When the tank lid of a floor scrubber is opened, it leans back on a rubber buffer on the plastic cap of the sensor mast. The cap's wall there is flat ABS, only 3 mm thick. The buffer is 30 mm across, with an M8 stud, 20 mm long, that passes through the wall to a lock nut inside, 9.2 mm high. Somebody pushing the open lid can load the buffer with about 250 N, and the wall mustn't crease or crack.

This part sits inside, behind the buffer. Taking the stud as centre, the nearest neighbour is a camera's nut, which starts 66 mm to one side. The cap is closed and fairly dry. We need 400 a year.

On its own, the thin wall would bend sharply round the 30 mm buffer. A stiff disc clamped behind it helps when the lid pushes askew and tilts the buffer, because the disc's edge then bears on the wall. A straight push bends the wall away from the disc, so the shear round the buffer stays at 250 / (π × 30 × 3) = 0.88 MPa; whether the wall creases is to be tested. At 80 mm across, the disc stays 26 mm clear of the camera's nut.

It is 3 mm mild steel, many times stiffer than the ABS at the same thickness. Laser cutting makes it in one step, and zinc plating is enough in a closed cap.

A 9 mm hole takes the M8 stud. The wall, the disc and the 9.2 mm nut add up to 15.2 mm, so the 20 mm stud fills the nut's locking ring. A round shape needs no alignment when it is fitted by feel from below.

The model, in build123d:

```python
"""Buffer plate."""

import math
from build123d import *

CLEARANCE = {3: 3.4, 4: 4.5, 5: 5.5, 6: 6.6, 8: 9, 10: 11}
BUFFER_PLATE = (CLEARANCE[8], 80, 3)


def sin(degrees):
    return math.sin(math.radians(degrees))


def tan(degrees):
    return math.tan(math.radians(degrees))


def outline(corners, radius=0):
    """A face through corners (u, v) or (u, v, corner radius)."""
    points, runs = [Vector(c[0], c[1]) for c in corners], []
    for k, corner in enumerate(corners):
        r, p = corner[2] if len(corner) > 2 else radius, points[k]
        back, on = (points[k - 1] - p).normalized(), (points[(k + 1) % len(points)] - p).normalized()
        half = back.get_angle(on) / 2
        runs.append((p + back * (r / tan(half)), p + (back + on).normalized() * (r / sin(half) - r), p + on * (r / tan(half))) if r else (p,))
    edges = []
    for run, after in zip(runs, runs[1:] + runs[:1]):
        if len(run) > 1:
            edges.append(Edge.make_three_point_arc(*run))
        if (after[0] - run[-1]).length > 1e-6:
            edges.append(Edge.make_line(run[-1], after[0]))
    face = Face(Wire(edges))
    return face if face.normal_at().Z > 0 else -face


def oblong(u0, u1, v0, v1, radius=0):
    return [(u0, v0, radius), (u1, v0, radius), (u1, v1, radius), (u0, v1, radius)]


def turned(profile, plane=Plane.XY, mode=Mode.ADD):
    """Feature: a profile of (radius, height) revolved about the plane's z."""
    revolve(plane * (Plane.XZ * outline(profile)), Axis(plane.origin, plane.z_dir), mode=mode)


with BuildPart() as plate:
    turned(oblong(BUFFER_PLATE[0] / 2, BUFFER_PLATE[1] / 2, 0, BUFFER_PLATE[2]))

result = plate.part
```
